- Holds a robot's upper deck above its base plate and keeps the two in line.
- Datum: top face of the base plate. The deck's underside is 130 mm above it.
- Base plate: 5 mm thick, 9 mm reamed hole, M6 × 12 screw from below.
- Deck: 3 mm thick, 9 mm hole (9.4 mm at two of the six places). An M6 screw from above reaches 9 mm below the deck's underside.
- Worst load: a person leaning on the robot's screen puts 800 N along one post, pull or push, with 50 N sideways.
- Dry indoor air.
- 3,000 a year.

A round part with the same thread at both ends, needed 3,000 times a year, is bar work: free-cutting steel, turned between chuck and centre.

The body is 15 mm across and 130 mm between shoulders. Each shoulder leaves a ring 3 mm wide round the plate's hole, so 800 N presses on it with only 7 MPa. Spigots of 8.96 mm stand in the 9 mm holes and locate both plates. They are 4 mm long below and 2.5 mm above, each shorter than its plate is thick. The screw heads therefore clamp the plates against the shoulders and never bottom on the spigots. M6 threads run 14 mm deep from each tip, past the 11 to 12 mm that the screws use. Half-millimetre chamfers lead the spigots in.

The part in FreeCAD (millimetres):

```python
"""Post. Its spigots stand in reamed holes of base plate and deck."""

import FreeCAD as App
import Part
from FreeCAD import Vector

PLATE_Z = 70
PLATE_T = 5
PLATE_TOP = PLATE_Z + PLATE_T
DECK_Z = 205
POST_D = 15
SPIGOT_HOLE, SPIGOT_PLAY, SPIGOT_LOW, SPIGOT_HIGH = 9, 0.04, 4, 2.5
C = 0.5
POST_L = DECK_Z - PLATE_TOP
SPIGOT_R = (SPIGOT_HOLE - SPIGOT_PLAY) / 2
POST_OUTLINE = [(SPIGOT_R - C, -SPIGOT_LOW), (SPIGOT_R, C - SPIGOT_LOW), (SPIGOT_R, 0), (POST_D / 2, 0), (POST_D / 2, POST_L),
                (SPIGOT_R, POST_L), (SPIGOT_R, POST_L + SPIGOT_HIGH - C), (SPIGOT_R - C, POST_L + SPIGOT_HIGH)]
Z = Vector(0, 0, 1)


def at(point, way=Z):
    """A place whose z axis points the given way."""
    return App.Placement(Vector(*point), App.Rotation(Z, way))


def turned(outline):
    """An outline revolved about z."""
    inside = [(0, outline[-1][1]), (0, outline[0][1])]
    points = [Vector(r, 0, z) for r, z in outline + inside]
    face = Part.Face(Part.makePolygon(points + points[:1]))
    return face.revolve(Vector(0, 0, 0), Z, 360)


def tapped(d, depth, start, way=Vector(0, 0, -1)):
    """A blind tapped hole: thread to depth, and the tap drill three pitches further."""
    pitch, place = PITCH[d], at(start, way)
    core, end = d - pitch, depth + 3 * pitch
    hole = turned([(d / 2, 0), (d / 2, depth), (core / 2, depth), (core / 2, end), (0.01, end + 0.3 * core)])
    return hole.transformed(place.toMatrix())


PITCH = {3: 0.5, 4: 0.7, 5: 0.8, 6: 1, 8: 1, 10: 1.5}
POST_THREAD = 14

post = turned(POST_OUTLINE)
post = post.cut([tapped(6, POST_THREAD, (0, 0, -SPIGOT_LOW), Z), tapped(6, POST_THREAD, (0, 0, POST_L + SPIGOT_HIGH))])

result = post
Part.show(result)
```
